Small oil dampers calm the rocking wheel arms of a bed robot. This part holds a damper's upper eye under a frame rail.

- The rail is 30 × 30 mm slotted profile. Its underside, the datum for heights, has a slot along the middle for one M6 nut.
- The damper turns on a shoulder screw with an M5 thread 9.5 mm long. The screw's axis is level and square to the rail, 16 mm below the datum. Its shoulder seats 22.5 mm to the side of the rail's middle.
- The damper's middle runs 15 mm further out. Its other eye lies 64 mm along the rail and 48 mm lower.
- It pushes and pulls with up to 100 N.
- The arm swings underneath: stay within 30 mm of the datum.
- The part must not twist out of line, and should move along the rail for setting.
- Twenty a year.

A single screw in the slot lets the part slide for setting, but the damper would turn it. The 100 N have 80 N along the rail, 37.5 mm from the screw, which is 3 N·m. So the block laps over the rail: a groove 30.3 mm wide and 5 deep leaves a lip on each side, and the lips take the twist.

It is sawn from 6061-T6 flat bar, 45 × 20 mm and 30 high with the lips, then grooved, drilled, tapped, tumbled and anodised. The 45 mm put its end face exactly where the shoulder must seat.

Under the rail it is 25 mm high, which leaves 9 mm below the pin's axis and 5 mm of room over the arm. The M6 head sinks into a 7 mm counterbore, so nothing hangs lower. The M5 thread is 11 mm deep, and its drill point stops about 2 mm short of that counterbore.

CAD program (CadQuery, mm):

```python
"""Rocker lug. The shoulder screw's axis is z, and x points up; the rail's underside, the datum, is x = 16.
The shoulder seats on z = 0, and the rail's middle is z = -22.5."""

from math import radians, tan
import cadquery as cq

PITCH = {3: 0.5, 4: 0.7, 5: 0.8, 6: 1, 8: 1.25}
CLEAR = {3: 3.4, 4: 4.5, 5: 5.5, 6: 6.6, 8: 9}
P = 30
PLATE_T = 15
ROCKER_W = 3 * PLATE_T
LUG_W = 20
LUG_PIN = 9
LUG_LAP = 5
ROCKER_LUG_H = 25


def tapped(size, depth):
    """A blind thread, with the tap drill's run-on and point."""
    r, end = round(size - PITCH[size] + 0.01, 1) / 2, depth + 3 * PITCH[size]
    return (
        cq.Workplane("XZ")
        .polyline([(0, 0), (size / 2, 0), (size / 2, -depth), (r, -depth), (r, -end), (0, -end - r / tan(radians(59)))])
        .close()
        .revolve(360, (0, 0, 0), (0, 1, 0))
    )


ROCKER_LUG_GROOVE = ((P - ROCKER_W) / 2 + 0.15, -(P + ROCKER_W) / 2 - 0.15)
height = ROCKER_LUG_H
screw = ROCKER_W / 2
groove = ROCKER_LUG_GROOVE

lug = cq.Workplane(origin=(-LUG_PIN, 0, -ROCKER_W)).box(
    height + LUG_LAP, LUG_W, ROCKER_W, centered=(False, True, False)
)
lug = lug.cut(
    cq.Workplane(origin=(height - LUG_PIN, 0, groove[1])).box(
        LUG_LAP, LUG_W, groove[0] - groove[1], centered=(False, True, False)
    )
)
lug = lug.cut(tapped(5, 11))
lug = (
    lug.faces("<X")
    .workplane(origin=(-LUG_PIN, 0, -screw))
    .cboreHole(CLEAR[6], 11, 7)
)

result = lug
```
